Design the wheel that turns a dividing head's spindle: one spindle turn for 40 turns of the worm.

The worm is nitrided steel, right-handed and single-start, with a 6.3 mm lead. It is 31.8 mm outside and 22.8 mm at the root, with 20 degree flanks. Its axis crosses 54 mm from the wheel's axis, in the wheel's mid-plane. We want 0.04 mm of backlash.

The spindle seat is 52.02 mm, with an 8 x 7 x 25 mm key. A shoulder stands 15 mm from the mid-plane on one side. A 70 mm lock nut on an M50 thread draws up from the other side, and that thread starts 16 mm from the mid-plane. Fitted on the spindle, the wheel must pass a 91 mm bearing cup.

The load is 60 Nm at up to 3 rpm, and the worm dips in oil. We make 400 a year, and have no worm hob and will not buy one.

The pitch radius follows from the lead: 40 x 6.3 / 2π = 40.1 mm. The teeth therefore carry 60 / 0.0401 = 1.5 kN, sliding on hard steel. Aluminium bronze suits that load and runs well against a nitrided worm.

A straight-cut wheel would touch the worm only at a point. I throat the rim to an 11.9 mm radius about the worm's axis, so each tooth wraps the worm and bears along a line. The blank is turned with its throat. The 40 gaps are then milled on five axes to the form a worm hob would leave, with round roots for a ball cutter.

The rim is 86.2 mm in diameter and 20 mm wide. The 66 mm hub runs 15 mm to each side, so the nut can clamp the wheel against the shoulder. The 52 mm bore is a light press on its seat. Over the keyway 3.7 mm of hub remains.

The part in FreeCAD (millimetres):

```python
"""Worm wheel."""

import math

import FreeCAD as App
import Part
from FreeCAD import Vector

KEYS = {5: (5, 3, 2.3), 6: (6, 3.5, 2.8), 8: (7, 4, 3.3)}  # DIN 6885, by width: height, depth in shaft, depth in hub


def steps(z, *lengths, edge=0.5, bore=False):
    """A turned outline (diameter, z) from lengths (diameter, up to z, [chamfer]); free corners are chamfered."""
    way, points = -1 if bore else 1, []
    sizes = [None, *(length[0] for length in lengths), None]
    for before, (d, end, *own), after in zip(sizes, lengths, sizes[2:]):
        most = own[0] if own else edge
        a, b = (most if other is None else max(min(most, way * (d - other) / 2), 0) for other in (before, after))
        points += [(d - 2 * way * a, z), (d, z + a), (d, end - b), (d - 2 * way * b, end)]
        z = end
    return list(dict.fromkeys((round(d, 4), round(z, 4)) for d, z in points))


CENTRES = 54
WORM_LEAD = 6.3
WORM_D, WORM_ROOT, WORM_GAP, WORM_FLANK = 31.8, 22.8, 1.4, math.tan(math.radians(20))  # the flanks are fine-turned, nitrided and polished in place of ground
WHEEL_TEETH, WHEEL_D, WHEEL_W, THROAT_R, BACKLASH = 40, 86.2, 20, 11.9, 0.04  # the throated teeth are milled to the form that a worm hob leaves
WHEEL_GAPS = [360 * (k + 0.5) / WHEEL_TEETH for k in range(WHEEL_TEETH)]
WHEEL_SEAT = 52
WHEEL_KEY = 8
WHEEL_BLANK = steps(-15, (66, -WHEEL_W / 2), (WHEEL_D, WHEEL_W / 2, 0), (66, 15))
WHEEL_BORE = steps(-15, (WHEEL_SEAT, 15), bore=True)
AXIS = Vector(0, 0, 1)


def turned(outside, inside):
    """Revolves outlines (diameter, z) about z."""
    points = [*outside, *inside[::-1], outside[0]]
    section = Part.Face(Part.makePolygon([Vector(d / 2, 0, z) for d, z in points]))
    return section.revolve(Vector(0, 0, 0), AXIS, 360)


def keyway(shaft, width):
    return Part.makeBox(shaft / 2 + KEYS[width][2], width, 1000, Vector(0, -width / 2, -500))


def wheel_flank(side, h, z):
    """The point of the wheel that the worm's flank touches with its point h toward the wheel and z aside; the gap lies on +x."""
    rise, rho = WORM_LEAD / 2 / math.pi, math.hypot(h, z)
    pitch_r = WHEEL_TEETH * rise
    along = side * ((WORM_LEAD - WORM_GAP + BACKLASH) / 2 - WORM_FLANK * (rho - WORM_ROOT / 2)) + rise * math.atan2(z, h)
    slope = side * WORM_FLANK * h / rho + rise * z / rho ** 2
    contact = (h + pitch_r - CENTRES) / slope  # here the flank's normal passes through the pitch point
    turn = App.Rotation(AXIS, math.degrees((along - contact) / pitch_r))
    return turn.multVec(Vector(CENTRES - h, contact, z))


def spline(points):
    curve = Part.BSplineCurve()
    curve.interpolate(Points=points, Parameters=[float(k) for k in range(len(points))])
    return curve.toShape()


def wheel_gap():
    sections = []
    for z in (k * (WHEEL_W + 1) / 8 for k in range(-4, 5)):
        rim, tip = CENTRES - WHEEL_D / 2, math.sqrt((WORM_D / 2 + 0.1) ** 2 - z ** 2)
        left, right = ([wheel_flank(side, tip + (rim - tip) * k / 3, z) for k in range(4)] for side in (-1, 1))
        root = (left[0] + right[0]) * 0.5 - Vector(0.4 * (right[0] - left[0]).Length, 0, 0)
        sides = left[::-1], [left[0], root, right[0]], right, [right[-1], left[-1]]
        sections.append(Part.Wire([spline(points) for points in sides]))
    return Part.makeLoft(sections, True, False, False, 8)


gap = wheel_gap()
wheel = turned(WHEEL_BLANK, WHEEL_BORE)
wheel = wheel.cut(Part.makeTorus(CENTRES, THROAT_R))
wheel = wheel.rotated(Vector(0, 0, 0), AXIS, WHEEL_GAPS[0])  # puts the seams of the rim and throat in a gap, not on a tooth
wheel = wheel.cut([gap.rotated(Vector(0, 0, 0), AXIS, angle) for angle in WHEEL_GAPS])
wheel = wheel.cut(keyway(WHEEL_SEAT, WHEEL_KEY))

result = wheel
Part.show(result)
```
